In an autosampler's syringe drive, a slider moves the plunger of a glass syringe that stands above it. The glass must feel no side load, although its axis may lie some tenths of a millimetre off.

Datum: syringe axis at the slider's top; x rearwards.

- The plunger, 2.5 mm thick, ends in a button 8 mm across and 3 mm high, whose underside is 10 mm below the top. A knurled knob with an M12 x 1 stud, 8 mm long, clamps it from above.
- Two fixed stainless rods, 5.95 mm, at x 14, y ±9.
- Lead nut at x 34: 10.2 mm body, 22 x 3.5 mm flange on top, M3 cap screws at x 26 and 42.

The frame is 84 mm high inside for a 60 mm stroke. Its top plate touches the slider at the upper end; four screw heads, 4.5 x 2.5 mm, hang from it on a 23 mm square round the nut. The plunger needs 15 N. No lubricant, occasional solvent drips, 200 a year.

The plunger has to find its own centre before it is fixed. I therefore give its button a flat floor in an 11 mm bore, 10 mm deep, which leaves 1.5 mm all round it. Once the glass has centred the plunger, the knob clamps the button there. The M12 x 1 thread for the knob is cut in the same bore.

Acetal slides dry on the stainless rods and bears solvent, so two reamed 6 mm bores are the whole bearing. It is milled from the solid.

Stroke and frame leave 84 - 60 = 24 mm of height, and I use it all against wedging. With the plunger 34 mm in front of the screw and a friction of 0.2, the rods press with 15 x 34/(24 - 2 x 0.2 x 20) = 32 N at each end.

The nut's flange and screw heads lie in a 7 mm deep pocket, and 5 mm holes clear the motor's screw heads, so the top can meet the frame. The 32 mm width leaves 2 mm outside those holes; in front, 3 mm remains round the thread.

CAD program (CadQuery, mm):

```python
"""Plunger slider."""

import cadquery as cq

LIFT_ROD_D = 6
NEMA11 = 23
PILOT_HOLE = 22.5
NUT_HOLES = 16
NUT_BORE = 10.4
SLIDER_H = 24
NUT_SINK = 7
SLIDER_TAIL = 49.5
LIFT_ROD_X = 14
LIFT_ROD_Y = 9
LIFT_SCREW_X = 34
FRAME_HALF = 16

KNOB_THREAD = 12
BUTTON_Z = -10

nose = -9
half = FRAME_HALF

piece = (
    cq.Workplane("XY", origin=(nose, -half, -SLIDER_H))
    .box(SLIDER_TAIL - nose, 2 * half, SLIDER_H, centered=False)
    .edges("|Z")
    .fillet(3)
)

# lift rods
piece = (
    piece.faces(">Z")
    .workplane(origin=(0, 0, 0))
    .pushPoints([(LIFT_ROD_X, y) for y in (-LIFT_ROD_Y, LIFT_ROD_Y)])
    .hole(LIFT_ROD_D)
)

# lift screw: nut, its screws, and the motor's
piece = (
    piece.faces(">Z")
    .workplane(origin=(LIFT_SCREW_X, 0, 0))
    .tag("screw")
    .cboreHole(NUT_BORE, PILOT_HOLE, NUT_SINK)
    .workplaneFromTagged("screw")
    .rarray(NUT_HOLES, 1, 2, 1)
    .hole(3, NUT_SINK + 9)
    .workplaneFromTagged("screw")
    .rarray(NEMA11, NEMA11, 2, 2)
    .hole(5)  # the motor's screws pass
)

# knob thread
result = (
    piece.faces(">Z")
    .workplane(origin=(0, 0, 0))
    .cboreHole(KNOB_THREAD - 1, KNOB_THREAD, -BUTTON_Z - 0.2, depth=-BUTTON_Z)
)
```
